The user of a one-tonne bench press pulls on this part to turn its shaft.
- Slides through a 16.2 mm cross hole in a hub 35 mm thick, and is clamped there by the tip of an M8 stud. The hole's mouths are countersunk 2.65 mm deep.
- The hub's axis lies 239 mm above the bench. A shelf hangs at 600 mm.
- Must give 159 N m with a hand pull of no more than 750 N, taken 45 mm in from the outermost end.
- Each end carries a cap that swallows 10 mm of it, adds 11 mm to its length and stops it at the hub. An M6 screw holds each cap and reaches 12 mm in.
- Handled daily with oily or damp hands.
- 3,000 a year.

For 159 N m at 750 N the hand must pull 212 mm from the axis, so the lever has to end at least 257 mm out; the shelf allows 361 above the axis, the bench only 239 below it. I choose a bar of 305 mm. With one cap against the hub the other ends 288 mm out, the hand pulls at 243 mm, and the force falls to about 650 N.

At that reach the lever can't swing past the bench: it is 49 mm too long, strikes the bench some 55° below level and can crush fingers there. No shorter bar cures this, as the pull alone needs 257 mm. The press's instructions must tell the user to stop well above the bench, take the load off, slacken the stud and slide the bar through the hub, so that the long end points up again for the next pull. The user must tighten the stud before letting go of the bar, or it drops back and its cap can pinch fingers against the hub.

The bar bends most where it leaves the hole, 229 mm from the hand: 149 N m, or 370 N/mm² in a 16 mm round. Structural steel would take a set, so I use 42CrMo4, bought drawn, quenched and tempered.

The bar keeps its drawn diameter, so it slides and clamps anywhere along its length. Only the ends are worked: faced, chamfered 1 mm, and drilled and tapped M6, 20 mm deep, which leaves room below the screw. Chrome plating keeps rust off, and the 0.2 mm of play in the hole has room for it.

The part in FreeCAD (millimetres):

```python
"""Lever."""

import FreeCAD as App
import Part
from FreeCAD import Vector

M6 = 6
CHAMFER = 1
LEVER_D = 16
LEVER_L = 305
LEVER_HOLE_DEPTH = 20

lever = Part.makeCylinder(LEVER_D / 2, LEVER_L, Vector(0, 0, -LEVER_L / 2))
rims = [e for e in lever.Edges if isinstance(e.Curve, Part.Circle)]
lever = lever.makeChamfer(CHAMFER, rims)

# 90 degree countersink, 0.5 wider than the hole in radius and 0.5 deep
hole = Part.makeCylinder(
    M6 / 2, LEVER_HOLE_DEPTH, Vector(0, 0, LEVER_L / 2 - LEVER_HOLE_DEPTH)
)
countersink = Part.makeCone(M6 / 2, M6 / 2 + 0.5, 0.5, Vector(0, 0, LEVER_L / 2 - 0.5))
top_hole = hole.fuse(countersink)
bottom_hole = top_hole.mirror(Vector(0, 0, 0), Vector(0, 0, 1))
lever = lever.cut(top_hole).cut(bottom_hole).removeSplitter()

result = lever
Part.show(result)
```
